Each piston lift of a metal printer hangs from the deck by an upright plate. This part stiffens that plate from behind. Sizes count from the plate's back face, centre line and top edge.

- Plate: aluminium, 144 mm wide, 15 mm thick, 423 mm high.
- Head: a horizontal plate lies on the top edge and reaches 45 mm behind the back face. Screws join it to the upright plate in the middle of the 15 mm.
- Load: 400 N downward, 175 mm in front of the back face. It enters the plate through a bracket that ends 151 mm below the top.
- Its 120 mm build plate, coated in 0.03 mm layers, must stay level.
- A nut, 13 mm across flats, sits on the back face 15 mm beside the centre line, 245 mm down.
- A frame tube passes 57 mm behind the back face.
- Two per machine, 120 a year.

Without a rib, the plate's top 151 mm would lean by 400 × 167.5 × 151 / (69,000 × 40,500) = 0.0036 rad. Across a 120 mm build plate that is 0.4 mm, over ten layers. Where it is 45 mm deep, a rib 12 mm thick has 12 × 45³ / 12 = 91,000 mm⁴ by itself, over twice the plate's 40,500.

The rib also relieves the joint at the top. The plate alone would pivot on its back edge, 7.5 mm behind its screws: 400 × 175 / 7.5 = 9.3 kN. With the rib bearing on the head 45 mm further back, it is 400 × 220 / 52.5 = 1.7 kN. One M6 screw ties the rib to the head, and three tie it to the plate.

At 12 mm thick it takes M6 threads in its edges and passes the nut's corners with 1.5 mm to spare. It is 318 mm long, and tapers to 20 mm at its foot. The outline is milled from aluminium plate.

The part in build123d (millimetres):

```python
"""Lift rib.

x runs back from the piston's axis, z up from the floor: the plate's back face is x = 175, its centre line y = 0, its top edge z = 513.
"""

import math
from typing import NamedTuple
from build123d import *

X, Y, Z = Vector(1, 0, 0), Vector(0, 1, 0), Vector(0, 0, 1)
ADD, CUT = Mode.ADD, Mode.SUBTRACT


class Bolts(NamedTuple):
    """A screwed joint: its screws, their places on the joint face, the way they go in, and the length they clamp."""
    kind: str
    d: float
    length: float
    points: list
    way: Vector
    grip: float


def span(size, middle=0):
    return middle - size / 2, middle + size / 2


def mid(ends):
    return (ends[0] + ends[1]) / 2


def length_of(ends):
    return ends[1] - ends[0]


CAP = "Cap screw"
PITCH = {3: 0.5, 4: 0.7, 5: 0.8, 6: 1, 8: 1.25, 16: 2}
DECK_Z = (525, 545)
LIFT_X = (160, 175)
LIFT_Z = (90, DECK_Z[0] - 12)
RIB_BOLTS = Bolts(CAP, 6, 20, [(LIFT_X[1], 0, z) for z in (215, 395, 490)], X, 8.5)
HEAD_BOLTS = Bolts(CAP, 6, 20, [(mid(LIFT_X), y, LIFT_Z[1]) for y in (-58, -22, 22, 58)] + [(205, 0, LIFT_Z[1])], -Z, 5.5)


def pose(at=(0, 0, 0), z=Z, x=None):
    """A place whose z axis points along z."""
    return Location(Plane(origin=at, z_dir=z, x_dir=x if x is not None else Y if abs(z.X) > 0.9 else X))


def across(axis, level):
    """The sketch plane square to an axis. Its coordinates are y, z for "x"; x, z for "y"; x, y for "z"."""
    return {"x": Plane.YZ.offset(level), "y": Plane.XZ.offset(-level), "z": Plane.XY.offset(level)}[axis]


def outline_on(plane, corners):
    """A polygon of corners (u, v) or (u, v, radius)."""
    with BuildSketch(plane) as sketch:
        Polygon(*[c[:2] for c in corners], align=None)
        for u, v, radius in (c for c in corners if len(c) == 3 and c[2]):
            fillet(sketch.vertices().sort_by_distance((u, v, 0))[0], radius)
    return sketch.sketch


def prism(axis, ends, corners, mode=ADD):
    """Extrudes an outline between two levels of an axis."""
    extrude(outline_on(across(axis, ends[0]), corners), length_of(ends), dir={"x": X, "y": Y, "z": Z}[axis], mode=mode)


def tapped(bolts, at=Location(), depth=None):
    """The tapped holes of a joint, three pitches deeper than its screws reach."""
    with Locations(*[at * pose(p, bolts.way) for p in bolts.points]):
        Cylinder(bolts.d / 2, depth or math.ceil(bolts.length - bolts.grip + 3 * PITCH[bolts.d]),
                 align=(Align.CENTER, Align.CENTER, Align.MIN), mode=CUT)


back, top = LIFT_X[1], LIFT_Z[1]
with BuildPart() as part:
    prism("y", span(12), [(back, 195), (back + 20, 195), (back + 45, top - 40), (back + 45, top), (back, top)])
    tapped(RIB_BOLTS)
    tapped(HEAD_BOLTS)

result = part.part
```
